Two thin cells of a moving surface meet corner to corner, and this part holds the angle between them from below.

Datum is the seam's line, where the middle planes of both sheets would meet. From there each sheet rises 36°, so the valley is 72° from flat. Each sheet is 1.5 mm thick, with 0.04 mm of film under it, and ends in a corner of 5 mm radius. An M3 nylon screw goes through each corner 5.8 mm from the seam's line, measured along the sheet, with its nut below this part.

The seam rests on the table here, with under 1 N. A cell that opens pushes on the seam with up to 50 N mm. Someone may also pull a lead, and then the part should bend rather than break. The sheets are clear, and this part shouldn't stand out. 20 a year, no moulds.

Bending without breaking rules out acrylic, so this is clear PET, laser cut as a strip and folded warm to the 72° valley. It is 1.5 mm thick and 10 mm wide, as wide as the rounded corners that it supports, and each arm runs 10.8 mm from the seam to cover its corner fully.

The weakest section is through a screw hole. With 3.4 mm taken out, 50 N mm gives 50 / (6.6 x 1.5² / 6) = 20 MPa, well under what PET bears before it yields.

The fold has an inner radius of 1.5 mm, equal to the thickness. Both arms lie flat against the film, so the screws clamp film and sheet together. The ends are rounded to 4 mm and stay close to the corners' outline.

The model, in build123d:

```python
"""Side link."""

import math
from build123d import *

SHEET = 1.5
WING_R = 5
WING_HOLE = 3.4
TAPE_T, STRETCH = 1, 5  # the tape is stretched so many times each way
FILM = TAPE_T / STRETCH ** 2
LINK_W, LINK_T, LINK_R, LINK_CORNER = 10, 1.5, 1.5, 4
SEAM_GAP = 0.8  # between a corner and the seam's line
LINK_ARM = WING_R + SEAM_GAP
LINK_DROP = SHEET / 2 + FILM  # from the middle of the frame's sheet to the link, which clamps the film
SIDE_VALLEY = 72
DOWN = (Align.CENTER, Align.CENTER, Align.MAX)


def corner(valley, side):
    """The screw's place in the wing corner on one side of a seam, in the middle of the frame's sheet."""
    return Rot(side * valley / 2, 0, 0) * Pos(0, side * LINK_ARM, 0)


valley = SIDE_VALLEY

depth = LINK_DROP + LINK_T / 2
end = Vector(LINK_ARM + WING_R, -depth).rotate(Axis.Z, valley / 2)
with BuildPart() as strip:
    with BuildSketch(Plane.YZ):
        with BuildLine():
            FilletPolyline((-end.X, end.Y), (0, -depth / math.cos(math.radians(valley / 2))), end, radius=LINK_R + LINK_T / 2)
        trace(line_width=LINK_T)
    extrude(amount=LINK_W / 2, both=True)
    fillet(strip.edges().filter_by(lambda edge: abs(edge.center().Y) > LINK_ARM and edge.length < 2 * LINK_T), LINK_CORNER)
    with Locations([corner(valley, side) for side in (1, -1)]):
        Cylinder(WING_HOLE / 2, LINK_DROP + LINK_T, align=DOWN, mode=Mode.SUBTRACT)

result = strip.part
```
